- Carries a motorised prosthetic thumb and swings with it about a friction hinge that the wearer sets by hand.
- Datum: the swing axis, a 5 mm shaft. Distances along it count from the thumb's flexion axis toward the wrist.
- The thumb's block, 16 mm wide, sits 6.5 mm above the axis. Its M2 screws come down at (5, 6) and (-5.5, 13.5), across and along.
- A fixed post, 8.6 mm round, surrounds the shaft from 1.5 to 11.5. A friction washer lies on its end, up to 12.
- A second washer, 14 mm in diameter, presses from behind at 16. The clamping force is 500 N, and the hinge should hold about 0.8 Nm.
- The post has flat shoulders 4.2 mm below the axis, and the swing must end on them at 47.5° to each side.
- Two 0.5 mm wires leave the block's underside at 11 and run to the front.
- Thumb pad load: 16 N, 74 mm from the axis. Sweat.
- 300 a year.

The block has to sit over the post, while the friction faces lie behind it. That gives an L: a top plate over the post and a leg, 4 mm thick, between the two washers. It is milled from 7075 and left bare, so its resistance to sweat is to be tested.

The plate's underside is hollowed to a 4.65 mm radius and clears the post by 0.35 mm. Its lower corners are 8 mm out and 2.5 mm above the axis, so they land on the post's shoulders at 47.5°. The stops need no extra piece.

The leg's back has a relief, 9 mm in diameter and 0.3 mm deep. The washer then rubs only on the outer ring, at a mean radius of 5.8 mm, and holds more for the same clamping force.

The wires lie in a groove 1.5 mm wide and 1.1 mm deep, which opens right through near the front. Over the hollow it leaves only 0.75 mm of metal, but just along that narrow strip.

The part in build123d (millimetres):

```python
"""Thumb bracket."""

import functools
import math
from build123d import *

BLOCK_W = 16
BLOCK_BOTTOM = -10
BLOCK_SCREWS = [(5.5, 4.5), (-5.5, 13.5)]
THUMB_SCREWS = [(5, 6), BLOCK_SCREWS[1]]  # x across, y along the swing axis
LEAD_HOLE_Y = 11
SWING_Z = -16.5
SWING_SHAFT_D = 5
BRACKET_FRONT, BRACKET_LEG, BRACKET_BACK, BRACKET_T, BRACKET_R, CRADLE_R = 1.5, 12, 16, 4, 7, 4.65
BRACKET_TAPPED, BRACKET_DRILLED = 4.8, 5.8  # M2
RELIEF_D, RELIEF_DEPTH = 9, 0.3  # in the leg's back, so that the drag washer rubs on a wide ring
GROOVE_W, GROOVE_DEPTH, GROOVE_OPEN = 1.5, 1.1, 4.5  # the thumb's wires run under the block, sink where the groove opens right through, and leave at the plate's front face
LEAD_IN = 0.3


def turned(y, z, angle):
    """A point of the YZ plane, turned about X."""
    a = math.radians(angle)
    return y * math.cos(a) - z * math.sin(a), y * math.sin(a) + z * math.cos(a)


def across(y=0.0):
    """The XZ plane at y, with its normal along -Y."""
    return Plane.XZ.offset(-y)


def rod(d, start, way, length):
    """A cylinder from a point along a direction."""
    return Solid.make_cylinder(d / 2, length, Plane(start, z_dir=way))


def lead_in(d, mouth, way):
    """The cone that chamfers the mouth of a hole."""
    return Solid.make_cone(d / 2 + LEAD_IN, d / 2 - LEAD_IN, 2 * LEAD_IN, Plane(mouth, z_dir=way))


@functools.cache
def bracket_leg():
    top = BLOCK_BOTTOM - SWING_Z
    with BuildSketch() as sketch:
        with Locations((0, top)):
            Rectangle(BLOCK_W, BRACKET_T, align=(Align.CENTER, Align.MAX))
        toe = turned(BRACKET_R, 0, -6)
        Polygon((-BLOCK_W / 2, top - BRACKET_T), (-toe[0], toe[1]), toe, (BLOCK_W / 2, top - BRACKET_T), align=None)
        with BuildLine():
            ThreePointArc((-toe[0], toe[1]), (0, -BRACKET_R), toe)
            Line(toe, (-toe[0], toe[1]))
        make_face()
    return sketch.sketch


@functools.cache
def bracket_cradle():
    with BuildSketch() as sketch:
        with Locations((0, BLOCK_BOTTOM - SWING_Z)):
            Rectangle(BLOCK_W, BRACKET_T, align=(Align.CENTER, Align.MAX))
        Circle(CRADLE_R, mode=Mode.SUBTRACT)
    return sketch.sketch


top = BLOCK_BOTTOM - SWING_Z
with BuildPart() as part:
    extrude(across(BRACKET_BACK) * bracket_leg(), BRACKET_BACK - BRACKET_LEG, dir=(0, -1, 0))
    extrude(across(BRACKET_LEG) * bracket_cradle(), BRACKET_LEG - BRACKET_FRONT, dir=(0, -1, 0))
    add(rod(SWING_SHAFT_D, (0, 0, 0), (0, 1, 0), BRACKET_BACK), mode=Mode.SUBTRACT)
    add([rod(RELIEF_D, (0, BRACKET_BACK, 0), (0, -1, 0), RELIEF_DEPTH), lead_in(SWING_SHAFT_D, (0, BRACKET_BACK - RELIEF_DEPTH, 0), (0, -1, 0))], mode=Mode.SUBTRACT)
    add([rod(d, (x, y, top), (0, 0, -1), depth) for x, y in THUMB_SCREWS for d, depth in ((2, BRACKET_TAPPED), (1.6, BRACKET_DRILLED))], mode=Mode.SUBTRACT)
    for end, depth in ((LEAD_HOLE_Y, GROOVE_DEPTH), (GROOVE_OPEN, BRACKET_T)):
        with BuildSketch(Plane.XY.offset(top)):
            SlotArc(Edge.make_line((0, 0), (0, end)), GROOVE_W)
        extrude(amount=-depth, mode=Mode.SUBTRACT)

result = part.part
```
